- Drives the rotor's gear wheel from a small brushed motor in a toy quadcopter.
- Motor shaft: 1 mm, with a straight knurl 1.09 mm across and 2.4 mm long.
- Mating wheel: module 0.3, 66 teeth, 20° pressure angle, profile shift -0.3, face 1.6 mm wide. Centres are 11.45 mm apart, and the ratio is 6.6 to 1.
- The wheel floats 0.25 mm up or down from its middle place, and parts add 0.35 mm of scatter.
- It must pass a 4.6 mm hole on the motor's shaft.
- Torque 1.24 mN m at most; 25,000 rpm in hover and 31,500 rpm at full throttle.
- Open to room air and dust, with a film of grease.
- 400,000 a year, at toy prices.

The ratio fixes ten teeth. So few would be badly undercut, so the profile is shifted out by 0.3, which matches the wheel's -0.3 and thickens the roots. The tips then measure 3.8 mm and pass the 4.6 mm hole.

The load is tiny: 1.24 / 1.5 = 0.83 N at the pitch circle. Over the wheel's 1.6 mm face that is 0.83 / (1.6 x 0.3 x 0.3) = 6 MPa at the root. PA6 carries it, and runs quietly on a plastic wheel. It swells in damp air, but on a piece this small that hardly moves the mesh.

I make it 3 mm long, 0.7 mm beyond the wheel on each side, so the full face stays in mesh wherever the wheel floats.

The 0.99 mm bore presses onto the knurl, with a lead-in at one end. Teeth and bore are moulded in the same half, which keeps them concentric; the other half is a flat plate.

The part in FreeCAD (millimetres):

```python
"""Pinion."""

import math

import FreeCAD as App
import Part
from FreeCAD import Vector

DRAFT = 1
LEAD_IN = 0.3
MODULE = 0.3
PINION_TEETH = 10
SHIFT = 0.3
MOTOR_SHAFT_D = 1
PINION_L = 3


def lean(angle):
    return math.tan(math.radians(angle))


def turned(x, y, angle):
    c, s = math.cos(math.radians(angle)), math.sin(math.radians(angle))
    return x * c - y * s, x * s + y * c


def turned_body(*profile):
    """The profile of (radius, height) points, revolved about z."""
    points = [Vector(r, 0, h) for r, h in profile]
    face = Part.Face(Part.makePolygon(points + points[:1]))
    return face.revolve(Vector(0, 0, 0), Vector(0, 0, 1), 360)


def seat(d, z, depth, lead=LEAD_IN, taper=False):
    """A bore from level z with a lead-in; it goes down if depth is negative. With taper it has draft, and d is its size at the floor."""
    way = math.copysign(1, depth)
    mouth = d / 2 + (abs(depth) * lean(DRAFT * 0.55) if taper else 0)
    return turned_body((0, z), (mouth + lead, z), (mouth, z + way * lead), (d / 2, z + depth), (0, z + depth))


def gear_outline(teeth, shift, z, play=0):
    """Involute teeth of 20 degrees at level z, thinned by play, the first one along +x."""
    pitch = MODULE * teeth / 2
    base, root, tip = pitch * math.cos(math.radians(20)), pitch + MODULE * (shift - 1.25), pitch + MODULE * (shift + 1)

    def involute(r):
        a = math.acos(min(base / r, 1))
        return math.tan(a) - a

    def half(r):
        return math.degrees((math.pi / 2 + 2 * shift * lean(20) - play / MODULE) / teeth + involute(pitch) - involute(r))

    def at(r, side, k):
        x, y = turned(r, 0, 360 * k / teeth + side * half(r))
        return Vector(x, y, z)

    start = max(base, root)
    middle = (start + tip) / 2
    edges = []
    for k in range(teeth):
        if start > root:
            edges.append(Part.makeLine(at(root, -1, k), at(start, -1, k)))
        edges.append(Part.Arc(at(start, -1, k), at(middle, -1, k), at(tip, -1, k)).toShape())
        edges.append(Part.makeLine(at(tip, -1, k), at(tip, 1, k)))
        edges.append(Part.Arc(at(tip, 1, k), at(middle, 1, k), at(start, 1, k)).toShape())
        if start > root:
            edges.append(Part.makeLine(at(start, 1, k), at(root, 1, k)))
        edges.append(Part.makeLine(at(root, 1, k), at(root, -1, (k + 1) % teeth)))
    return Part.Face(Part.Wire(edges))


teeth, bore = gear_outline(PINION_TEETH, SHIFT, 0), seat(MOTOR_SHAFT_D - 0.01, PINION_L, -PINION_L, 0.15)
pinion = teeth.extrude(Vector(0, 0, PINION_L)).cut(bore)

result = pinion
Part.show(result)
```
